Mechanics reach a truck's oil filler, valves and battery plug through an opening in the wall beside the driver's legs. It needs a cover, 300 a year.

The opening is 210 wide and 520 high with 20 mm corners, in a 12 mm steel wall. The wall has four M6 threads, 13 mm outside the opening's long edges and level with its top and bottom. Another wall stands square to this one, 35 mm from the opening's rear edge. A knee may push on the cover with 300 N.

It comes off at every yearly service, and has to go back on without a struggle.

A flat plate that laps over the opening is enough. I cut it by laser from 3 mm S235 and powder-coat it. It measures 262 x 572, a lap of 26 mm all round. The screws then sit in the middle of the side laps, and 9 mm stays free to the neighbouring wall.

A knee's 300 N across the 236 mm between the screws bends a 200 mm wide strip to about 59 MPa, so it needs no folded rim to catch on clothing.

The holes are 8 mm for M6 screws. That millimetre of play all round lets the cover go back on even if welding has pulled the wall a little. The corners are rounded to 10 mm because they sit beside the driver's legs.

CAD program (CadQuery, mm):

```python
"""Service cover, drawn in its place on the truck.

x runs forward from the load wheels' axle, y to the left from the wall face that the cover lies on, z up from the floor.
"""

import cadquery as cq

WIDE = {4: 5.5, 5: 6.5, 6: 8, 8: 10, 10: 12, 12: 14.5, 16: 18.5}  # clearance across bends and welds
SKIN = 3
HATCH, HATCH_LAP = (-785, -575, 400, 920), 26  # in the centre wall, to the oil filler, the valves and the battery plug
HATCH_SCREWS = [(x, z) for x in (HATCH[0] - HATCH_LAP / 2, HATCH[1] + HATCH_LAP / 2) for z in HATCH[2:]]

x0, x1, z0, z1 = HATCH
cover = (
    cq.Workplane("XZ", origin=(0, SKIN, 0))
    .moveTo((x0 + x1) / 2, (z0 + z1) / 2)
    .rect(x1 - x0 + 2 * HATCH_LAP, z1 - z0 + 2 * HATCH_LAP)
    .extrude(SKIN)
    .edges("|Y")
    .fillet(10)
    .pushPoints(HATCH_SCREWS)
    .circle(WIDE[6] / 2)
    .cutBlind(SKIN)
)

result = cover
```
